A motor's rear ball bearing must slide along its seat as the shaft grows, yet the housing round it is die-cast aluminium. This part forms the seat inside that housing.

1. Bearing: steel outer ring 32 mm across and 10 mm wide, entering from the front. It lies 0.5 to 10.5 mm behind this part's front end.
2. Play on the bearing's diameter: 0.01 mm, kept from room temperature to 115 °C.
3. A wave washer behind the bearing bears on the housing, 11.7 mm from the same end.
4. Housing: a die-cast boss 40 mm outside; leave at least 2 mm of aluminium.
5. Load: 261 N radially, turning or still, with small axial slides. The part must never shift in the housing.
6. 30,000 a year.

Bored straight into aluminium, a 32 mm seat would open by about 32 × 10 × 10⁻⁶ × 95 = 0.03 mm at 115 °C, three times the play allowed. A steel ring grows with the bearing and also resists wear from the sliding, so the liner is C45, turned from tube.

Once cast in, though, the liner is squeezed by the aluminium, which eases off again as it warms. By wall times modulus the steel counts for 1.5 × 206 = 309 and the aluminium for 2.4 × 71 = 170, so the bore still opens by 0.03 × 170 / (309 + 170) = 0.01 mm more than the bearing. The play at 115 °C is then about 0.02 mm, and the finished liner misses the second need by 0.01 mm. The boss has no room for a liner thick enough to cure that. Before it is made, whoever set the play must agree to 0.02 mm when hot, which an ordinary H7 seat allows too; otherwise the housing itself has to be steel.

It is 35 mm outside and, once bored in the housing, 32.01 mm inside, a wall of about 1.5 mm. That leaves over 2 mm of aluminium in the boss. At 11.2 mm long it covers the bearing's whole width and stops short of the washer's seat.

A groove 3 mm wide and 0.4 mm deep runs round the middle. The housing is cast round the liner and its metal fills the groove, so the liner can't slide out along the axis. A 0.5 mm chamfer at the front, cut after casting, leads the bearing in.

The model shows the liner as it goes into the die, with a plain bore of 31 mm. The aluminium shrinks onto the liner as it cools, which keeps it from turning but closes its bore by more than the 0.01 mm of play, so a bore turned to size beforehand would be too tight for the bearing. The 31 mm leaves 0.5 mm a side, and the bore and its chamfer are cut to size in the cast housing.

The model, in FreeCAD:

```python
"""Bearing liner. Steel grows with the bearing, so the sliding seat opens less when hot than bare aluminium would, and resists wear."""

import FreeCAD as App
import Part
from FreeCAD import Vector

FLANGE_L = 14
FRAME_L = 65
BRACKET_Z = FLANGE_L + FRAME_L
STOCK = 0.5
REAR_BEARING = (12, 18.4, 19, 32, 10)
REAR_BEARING_Z = 75
SLIDING_PLAY = 0.01
STEEL_LINER_D, ANCHOR_W, ANCHOR_DEPTH = 35, 3, 0.4  # the liner is cast in, and the metal runs into a groove round it
WAVE_GAP = 1.2
REAR_SEAT_END = REAR_BEARING_Z + REAR_BEARING[4] + WAVE_GAP - BRACKET_Z

REAR_BOSS_END = REAR_BEARING_Z - BRACKET_Z - 0.5
REAR_SEAT_R = (REAR_BEARING[3] + SLIDING_PLAY) / 2
STEEL_LINER_L = REAR_SEAT_END - STOCK - REAR_BOSS_END

# Drawn as it goes into the die, with 0.5 mm of stock a side in its bore; once cast in, it is bored and chamfered in one chucking with the spigot that centres the housing on the motor
bore = REAR_SEAT_R - STOCK
outside, near = STEEL_LINER_D / 2, (STEEL_LINER_L - ANCHOR_W) / 2
liner = Part.makeCylinder(outside, STEEL_LINER_L).cut(Part.makeCylinder(bore, STEEL_LINER_L))
groove = Part.makeCylinder(outside + 1, ANCHOR_W, Vector(0, 0, near)).cut(
    Part.makeCylinder(outside - ANCHOR_DEPTH, ANCHOR_W, Vector(0, 0, near)))

result = liner.cut(groove)
Part.show(result)
```
